- Carries the head that pierces vial caps, and links it to its ball block and lead screw. 200 a year.
- Datum: the piercing axis is x = 0, y = 0; top of the head's arm is z = 0; y runs to the rear.
- Ball block: front face at y 76, centre (26, z 36.7). Four M3 threads, 15 mm across by 16 mm high, 3 mm deep.
- Lead-screw nut: axis at x 26, y 50. Its flange, 22 mm across, sits at z 57.7; a 9 mm body hangs 12 mm below. Two M3 threads in the flange, 17 mm apart along y.
- Head's arm: M3 screws come up at x 10 and 24, and 4 mm dowels at x 2 and 32, all at y 71.25. The head comes off for service and must return to its place.
- Load: 40 N upward on the piercing axis; stroke 35 mm.
- Room: a plate passes at x below 12.5, down to z 12.6. Right limit x 38.

The three interfaces face three ways: rearward to the block, upward to the nut, downward to the head. A part milled from one piece of 6061 keeps them square without joints that could creep under repeated piercing.

Its body is an L, 9.5 mm thick. The upright is 21 mm wide and stands clear of the passing plate; the foot reaches left under that plate and is only 10 mm high. A 9 mm thick lug runs forward to take the nut, screwed from below.

The force acts 71 mm ahead of the upright. At the lower pair of block screws, 40 × 71.25 = 2,850 N mm on 214 mm³ gives 13 MPa, and the sideways offset adds about 3 MPa.

At the foot, the head levers about the front edge: 40 × 66.5 / 4.75 = 560 N on two M3 screws together, less than their preload. The two dowels, pressed 7 mm into reamed holes near the two ends of the foot, bring the head back to its place.

The part in CadQuery (millimetres):

```python
"""Punch slider. Here the piercing axis is x = 0, y = 22, and the nut's flange lies on z = 0, 57.65 above the top of the head's arm."""

import cadquery as cq

PLATE = 6.35
PITCH = {3: 0.5, 4: 0.7, 5: 0.8, 6: 1.0}  # ISO coarse threads
CLEAR = {3: 3.4, 4: 4.5, 6: 6.6}
DOWEL_TIGHT = 3.98
LEAD_IN = 0.3
CORNER = 3.5  # milled inside corners
MGN9H = (9, 6.5, 10, 20, 40, 15, 16, 3, 20)
SLIDER_T = 9.5
TOWER_PLATE_Y = 108
PUNCH_BLOCK = 239
SLIDE_Y = TOWER_PLATE_Y - MGN9H[2]
ACTUATOR = (26, 72)
NUT_SCREWS = 8.5
NUT_SEAT = 9
PUNCH_NUT_Z = 260
HEAD_Z = 196
HEAD_SCREWS, HEAD_DOWELS = ([(x, 0) for x in xs] for xs in ((10, 24), (2, 32)))
HEAD_FOOT = 10
HEAD_DOWEL_DEPTH = 7
HEAD_TOP = HEAD_Z + PLATE
NECK = 3  # how far the foot reaches left of the piercing axis

ACTUATOR_NUT_HOLES = [(ACTUATOR[0], ACTUATOR[1] + s * NUT_SCREWS) for s in (-1, 1)]

(x, y), low, face = ACTUATOR, HEAD_TOP - PUNCH_NUT_Z, SLIDE_Y - SLIDER_T

slider = (
    cq.Workplane("XZ", origin=(0, SLIDE_Y, 0))
    .polyline([
        (-NECK, low),
        (x + 10.5, low),
        (x + 10.5, 0),
        (x - 10.5, 0),
        (x - 10.5, low + HEAD_FOOT),
        (-NECK, low + HEAD_FOOT),
    ])
    .close()
    .extrude(SLIDER_T)
    .edges(cq.selectors.NearestToPointSelector((x - 10.5, SLIDE_Y - SLIDER_T / 2, low + HEAD_FOOT)))
    .fillet(CORNER)
)

shelf = cq.Workplane("XY").box(21, face - (y - 13), NUT_SEAT, centered=False).translate((x - 10.5, y - 13, -NUT_SEAT))
slider = slider.union(shelf)

# For the flanged nut of a 35 mm actuator.
slider = (
    slider.faces(">Z").workplane(origin=(0, 0, 0))
    .pushPoints([ACTUATOR]).hole(9.2, NUT_SEAT)
    .pushPoints(ACTUATOR_NUT_HOLES).hole(CLEAR[3], NUT_SEAT)
)

slider = (
    slider.faces(">Y").workplane(origin=(x, SLIDE_Y, PUNCH_BLOCK - PUNCH_NUT_Z))
    .rarray(MGN9H[5], MGN9H[6], 2, 2)
    .hole(CLEAR[3], SLIDER_T)
)

slider = (
    slider.faces("<Z").workplane(origin=(0, SLIDE_Y - SLIDER_T / 2, low))
    # Blind threads, drilled three pitches deeper.
    .pushPoints(HEAD_SCREWS).hole(3, 7)
    .pushPoints(HEAD_SCREWS).hole(3 - PITCH[3], 7 + 3 * PITCH[3])
    # Blind press fits; the drill goes deeper than the reamer.
    .pushPoints(HEAD_DOWELS).cskHole(DOWEL_TIGHT, DOWEL_TIGHT + 2 * LEAD_IN, 90, HEAD_DOWEL_DEPTH)
    .pushPoints(HEAD_DOWELS).hole(3.8, HEAD_DOWEL_DEPTH + 0.55)
)

result = slider
```
